Please design the joint between leg and skid on a spraying drone's landing gear.

The skid is a 20 mm tube that passes straight through. The leg is an 18 mm tube, square to the skid, and its end stands on the skid's top, 10 mm from the skid's axis. Both have 3.4 mm cross holes, square to leg and skid alike: the skid's on its axis, the leg's 18 mm above it.

The leg leans 22.5° from upright. The ground lies 15 mm below the skid's axis, and only the skid's end caps should touch it; in a hard landing the skid sags about 1.2 mm here. That landing sends 123 N upward through the joint. It must come apart with hand tools, and it lives in mud and wet crop. There are four per drone, 12,000 a year.

The leg stands directly on the skid, so most of the landing load passes from tube to tube. The tee takes the part across the leg, 123 N × sin 22.5° = 47 N, and keeps the tubes together. PA6-GF30, moulded, is enough for that.

The skid's barrel is 25 mm across and 36 mm long. Its underside stays 2.5 mm off the ground, which leaves room for the 1.2 mm of sag. The leg's neck is 23.5 mm across and ends 26 mm above the skid's axis.

Each of the three bores is formed by its own slide and widens by 0.6° toward its mouth, where a 45° lead-in helps the tube in. The skid's bore starts at 20.2 mm in the middle. This leaves a little play. The bores locate the tubes sideways, and two M3 bolts through the existing holes keep them from sliding and turning. In 3.4 mm holes each tube can still shift up to 0.4 mm either way until its bolt is tight.

A raised pad runs over both holes on each side. It gives heads and nuts a flat seat on the round barrel, 25.4 mm apart, which suits a 30 mm screw.

The part in build123d (millimetres):

```python
"""Skid tee."""

from math import radians, tan
from build123d import *

DRAFT = 0.6  # degrees, on each side of the bores
CLEAR_M3 = 3.4
LEG_D = 18
SKID_D = 20
LEG_START = SKID_D / 2
SEAT_FIT = 0.2
TEE_D, TEE_LENGTH, TEE_NECK_D, TEE_HEIGHT, TEE_BOLT_Z, TEE_PAD = 25, 36, 23.5, 26, 18, (8, 12.7)
X, Y, Z = Vector(1, 0, 0), Vector(0, 1, 0), Vector(0, 0, 1)
ADD = Mode.ADD
CUT = Mode.SUBTRACT


def slope(angle):
    return tan(radians(angle))


def peg(at, along, d, length, draft=0, mode=ADD):
    """A round boss or hole that narrows by its draft on the way."""
    with Locations(Plane(at, z_dir=along)):
        seat = (Align.CENTER, Align.CENTER, Align.MIN)
        if draft:
            Cone(d / 2, d / 2 - length * slope(draft), length, align=seat, mode=mode)
        else:
            Cylinder(d / 2, length, align=seat, mode=mode)


def rise(sketch, along, length, draft=DRAFT, mode=ADD):
    """A wall or pocket that narrows by its draft on the way, or widens by a negative one."""
    walls = []
    for face in sketch.faces():
        rim, way = face.outer_wire(), along
        if draft < 0:
            rim, way = rim.offset_2d(-length * slope(draft), Kind.INTERSECTION).translate(along * length), -along
        foot = Plane(Face(rim).center(), z_dir=Face(rim).normal_at())
        wall = extrude(Face(rim.moved(foot.location.inverse())), length, taper=abs(draft), mode=Mode.PRIVATE).solid()
        walls.append((wall if foot.z_dir.dot(way) > 0 else wall.mirror(Plane.XY)).moved(foot.location))
    add(walls, mode=mode)


def tee_bore(way):
    """The bore that opens that way, with its lead-in."""
    d, length = (LEG_D + SEAT_FIT - LEG_START * slope(DRAFT), TEE_HEIGHT) if way == Z else (SKID_D + SEAT_FIT, TEE_LENGTH / 2)
    with BuildPart() as part:
        peg((0, 0, 0), way, d, length, -DRAFT)
        peg(way * length, -way, d + 1.5, 1, 45)
    return part.part


with BuildPart() as part:
    peg((-TEE_LENGTH / 2, 0, 0), X, TEE_D, TEE_LENGTH)
    peg((0, 0, 0), Z, TEE_NECK_D, TEE_HEIGHT)
    for s in (1, -1):
        with BuildSketch(Plane.XZ) as pad, Locations((0, TEE_BOLT_Z / 2)):
            SlotCenterToCenter(TEE_BOLT_Z, TEE_PAD[0], rotation=90)
        rise(pad.sketch, s * Y, TEE_PAD[1], 1)
    for way in (X, -X, Z):
        add(tee_bore(way), mode=CUT)
    for z in (0, TEE_BOLT_Z):
        peg((0, -TEE_D, z), Y, CLEAR_M3, 2 * TEE_D, mode=CUT)

result = part.part
```
